Three LR44 cells lie across the belly of a toy, and this door keeps children away from them; 200,000 are needed a year. In mm from the crankshaft's middle, x forward and z up, the opening runs back from x = -4.5 and lies below z = -8.5. The door carries on the curved skin of the belly and the square corners of its cell box. The cells are 11.6 across with their axis at x = -13.4, z = -3.9. In front, the body has a slot 5.9 wide that reaches to x = -2.6, with its lower face at z = -10.9. Behind, at x = -23.3, a boss takes a 1.7 thread-forming screw with a 3.2 head and a plain waist. A washer, 3.2 x 0.3, rides on the waist above the door and must keep the screw with it. The wells of two body screws, 3.8 across, open downward at (-24, ±7.1) and must stay clear.

The rule is that only a tool opens it, and that it still keeps the cells in after the toy has been dropped and roughly handled. One screw and one hook are enough for the first; the second must still be tried on moulded doors, in the whole toy, before it is sold. I mould it in ABS with a 1.2 mm skin that follows the belly.

The hook is a tab 5.6 mm wide that reaches 1.6 mm into the slot, with a bevelled tip so that it finds its way in. At the other end a boss carries the screw's head in a well. Above the seat is a recess, 3.4 mm wide and 0.3 mm deep, for the washer. That leaves 0.8 mm of plastic between head and washer. The hole is 1.9 mm, so the thread passes, but the washer stops it from falling out.

A rib 1 mm wide runs across under the cells, 0.05 mm below them, and stops them from sagging off their contacts. Two openings in the skin carry on the wells of the body screws.

The model, in CadQuery:

```python
"""Battery door."""

import math
import cadquery as cq

DRAFT = 1
PLAY = 0.2  # on the diameter of the washer in its recess
WALL = 1.2
BELLY_ROWS = [(-31, 2.2, 1.7, 2.2), (-29.6, 5.8, 5, 2.4), (-26.3, 9.5, 8.8, 2.7), (-21.5, 12, 11.4, 3), (-12.5, 13.1, 12.3, 3.2), (-6, 12.7, 12.3, 3.1), (-2, 12.4, 12.2, 2.9),
              (1, 13.1, 12.3, 2.7), (5, 15.2, 12.6, 2.5), (10, 16.9, 13, 2.4), (15, 17.4, 13.1, 2.4), (21.5, 16.1, 12.4, 2.4), (27.3, 12.3, 9.9, 2.3), (31.2, 7, 6, 2.2), (32.7, 2.2, 1.9, 2.1)]
BOX_BACK, BOX_Y, BOX_R = -19.5, 11.9, 1.5  # the square corners of the cell box, which stand out of the belly
CLEAR_D = 1.9
HEAD_ROOM = 3.6
SCREWS = [(x, s * y) for x, y in ((18, 12), (-24, 7.1)) for s in (1, -1)]
SCREW_Z = -3.2
WELL_D = 5.8
DOOR_X = -4.5
DOOR_Z = -8.5
DOOR_SCREW_X = -23.3
DOOR_SCREW_Z = -9.6
KEEPER_D = 3.2
KEEPER_T = 0.3
TAB_W, TAB_Z, TAB_L = 5.6, -10.85, 1.6  # the door's tab
CELL_D = 11.6
CELL_X = -13.4
CELL_Z = -3.9


def block(x, y, z):
    """A box between the limits x, y and z."""
    (x0, x1), (y0, y1), (z0, z1) = sorted(x), sorted(y), sorted(z)
    return cq.Workplane("XY", origin=(x0, y0, z0)).box(x1 - x0, y1 - y0, z1 - z0, centered=False)


def post(d, x, y, free, root):
    """An upright boss or core pin, d across at its free end, with draft toward its root."""
    height = abs(root - free)
    root_d = d + 2 * height * math.tan(math.radians(DRAFT))
    return cq.Workplane(obj=cq.Solid.makeCone(d / 2, root_d / 2, height, cq.Vector(x, y, free), cq.Vector(0, 0, root - free)))


def stations(rows, inset, count=44):
    """Evenly spaced sections on a fair curve through the rows, moved in by inset."""
    guide = cq.Edge.makeSpline([cq.Vector(*row[:3]) for row in rows])
    out = []
    for k in range(count + 1):
        x, w, h = guide.positionAt(k / count).toTuple()
        dx, dw, dh = guide.tangentAt(k / count).toTuple()
        a, b = next(pair for pair in zip(rows, rows[1:]) if x <= pair[1][0] + 1e-6)
        fullness = a[3] + (b[3] - a[3]) * (x - a[0]) / (b[0] - a[0])
        plan, side = math.hypot(dx, dw), math.hypot(dx, dh)
        row = (x + inset * (dw / plan + dh / side) / 2, w - inset * dx / plan, h - inset * dx / side, fullness)
        if min(row[1:3]) > 0.6:
            out.append(row)
    return out


def hull(inset=0.0):
    """The belly as a solid, inset from its skin. It runs a little past the seam."""
    sections = []
    for x, w, h, n in stations(BELLY_ROWS, inset):
        arch = []
        for turn in (math.radians(a) for a in range(-15, 196, 15)):
            c, s = math.cos(turn), max(math.sin(turn), 0)
            r = (abs(c) ** n + s ** n) ** (-1 / n)
            rise = r * s if s > 1e-9 else math.sin(turn)
            arch.append(cq.Vector(x, w * r * c * (1 - 0.03 * rise), -h * rise))
        curve = cq.Edge.makeSpline(arch, parameters=list(range(len(arch))))
        sections.append(cq.Wire.assembleEdges([curve, cq.Edge.makeLine(arch[-1], arch[0])]))
    return cq.Workplane(obj=cq.Solid.makeLoft(sections))


def cell_box(free, root):
    """The square outline of the cell box from free up to root, with draft."""
    length, width = DOOR_X - 0.1 - BOX_BACK, 2 * BOX_Y
    grow = (root - free) * math.tan(math.radians(DRAFT))
    return (
        cq.Workplane("XY", origin=(BOX_BACK + length / 2, 0, free))
        .rect(length, width)
        .workplane(offset=root - free)
        .rect(length + 2 * grow, width + 2 * grow)
        .loft(ruled=True)
        .edges("not #Z")
        .fillet(BOX_R)
    )


def make_battery_door():
    room = (
        hull(WALL)
        .cut(post(WELL_D - 0.2, DOOR_SCREW_X, 0, DOOR_Z + 1, -14))
        .cut(block((CELL_X - 0.5, CELL_X + 0.5), (-12, 12), (-14, CELL_Z - CELL_D / 2 - 0.05)))  # rib under the cells
    )
    tab = (
        cq.Workplane("XZ")
        .polyline([(DOOR_X - 0.1, TAB_Z), (DOOR_X + TAB_L - 0.5, TAB_Z), (DOOR_X + TAB_L, TAB_Z + 0.3), (DOOR_X + TAB_L, TAB_Z + 1), (DOOR_X - 0.1, TAB_Z + 1)])
        .close()
        .extrude(TAB_W / 2, both=True)
    )
    door = (
        hull()
        .intersect(block((-35, DOOR_X - 0.1), (-15, 15), (-14, DOOR_Z)))
        .union(cell_box(DOOR_Z - 1, DOOR_Z))
        .cut(room)
        .union(block((DOOR_X - 2, DOOR_X - 0.1), (-TAB_W / 2, TAB_W / 2), (TAB_Z - 0.7, TAB_Z + 1)))
        .union(tab)
    )
    for x, y in SCREWS:
        door = door.cut(post(HEAD_ROOM + 0.2, x, y, SCREW_Z, -15))
    return (
        door
        .cut(post(HEAD_ROOM, DOOR_SCREW_X, 0, DOOR_SCREW_Z, -14))
        .cut(cq.Workplane("XY", origin=(DOOR_SCREW_X, 0, -14)).circle(CLEAR_D / 2).extrude(14))
        .cut(post(KEEPER_D + PLAY, DOOR_SCREW_X, 0, DOOR_Z - KEEPER_T, 0))
    )


result = make_battery_door()
```
